The moving end of a gripper jaw, wet with coolant in front. The datum is its rear face and its axis; "up" is towards the work.
- Runs in a 35 mm bore with a rubber lip seal. With the work gripped, the plain bore lies 5.5 to 18.5 mm ahead of the datum and the plate around it ends at 23 mm. From there the jaw moves 10 mm out or 1 mm in, and its face must always stand proud.
- Rear: a slide with three M5 threads, at 8.8 mm either side and 1.2 mm up, and at 10.3 mm up in the middle; two 4 mm pin holes 3.5 mm either side and 3.5 mm down.
- Front: a finger with four M5 screws on 16.5 x 19 mm and two 5 mm pins, on the axis and 9.5 mm below.
- Load: 1,300 N outward, 96.5 mm up; about 2.6 kN on the bore.
- No coolant may pass to the rear.
- 900 a year.

It needs a hard, smooth skin that doesn't rust, so I turn it from 420 stainless, induction-harden the outside to 50 HRC and grind it to 34.92 mm, 0.08 mm under the bore.

The length is 24.5 mm. Fully in, the face still stands 0.5 mm proud. Fully out, 7.5 mm of jaw is left in the plain bore, where 2.6 kN gives about 10 MPa.

The finger's load opens the rear joint at the top, so one of the three screws sits high. Their heads sink into counterbores 5.5 mm deep, below the finger's seat.

Coolant can creep in past those heads. Each screw hole therefore has an 8 mm recess in the rear face, 0.8 mm deep, which squeezes a 1 mm O-ring by 20%.

Pins are pressed in here, in holes 0.01 mm under size, and slip into the neighbours.

The part in CadQuery (millimetres):

```python
"""Round jaw."""

import cadquery as cq

BREAK = 0.3
G18 = 9.728  # the major diameter of G1/8, ISO 228
TAP_DRILL = {4: 3.3, 5: 4.2, 8: 6.8, G18: 8.8}
CLEARANCE = {4: 4.3, 5: 5.5, 6: 6.6, 8: 8.4}
TAP_RUNOUT = 3
PIN_PRESS = 0.01
JAW_D = 35
JAW_L = 24.5
JAW_CHAMFER = 1
JAW_PLAY = 0.08  # in the end plate's bore, the jaw's outer bearing; hard anodising leaves 0.055
JAW_SCREWS = ((-8.8, 1.2), (8.8, 1.2), (0, 10.3))
JAW_CBORE_D = 9
JAW_CBORE_DEPTH = 5.5
SCREW_RING_D = 8
SCREW_RING_DEPTH = 0.8
JOINT_PINS = ((-3.5, -3.5), (3.5, -3.5))
JOINT_PIN_D = 4
JOINT_PIN_DEPTH = 5.5
FINGER_GRID, FINGER_THREAD = (16.5, 19), 9
FINGER_PINS = ((0, 0), (0, -9.5))
FINGER_PIN_D = 5
FINGER_PIN_DEPTH = 6.5
OUTWARD = cq.Plane(origin=(JAW_L, 0, 0), xDir=(0, 1, 0), normal=(1, 0, 0))
INWARD = cq.Plane(origin=(0, 0, 0), xDir=(0, -1, 0), normal=(-1, 0, 0))  # local x is -Y


def pin_hole(body, points, d, depth):
    d -= PIN_PRESS
    return body.pushPoints(points).cskHole(d, d + 2 * BREAK, 90, depth)


jaw = (
    cq.Workplane("YZ")
    .circle((JAW_D - JAW_PLAY) / 2)
    .extrude(JAW_L)
    .edges("%CIRCLE")
    .chamfer(JAW_CHAMFER)
)

jaw = (
    jaw.copyWorkplane(cq.Workplane(OUTWARD))
    .pushPoints(JAW_SCREWS)
    .cboreHole(CLEARANCE[5], JAW_CBORE_D, JAW_CBORE_DEPTH)
    .rarray(*FINGER_GRID, 2, 2)
    .cboreHole(TAP_DRILL[5], 5, FINGER_THREAD, FINGER_THREAD + TAP_RUNOUT)
)
jaw = pin_hole(jaw, FINGER_PINS, FINGER_PIN_D, FINGER_PIN_DEPTH)

jaw = jaw.copyWorkplane(cq.Workplane(INWARD))
jaw = pin_hole(jaw, [(-y, z) for y, z in JOINT_PINS], JOINT_PIN_D, JOINT_PIN_DEPTH)
jaw = jaw.pushPoints([(-y, z) for y, z in JAW_SCREWS]).hole(SCREW_RING_D, SCREW_RING_DEPTH)

result = jaw
```
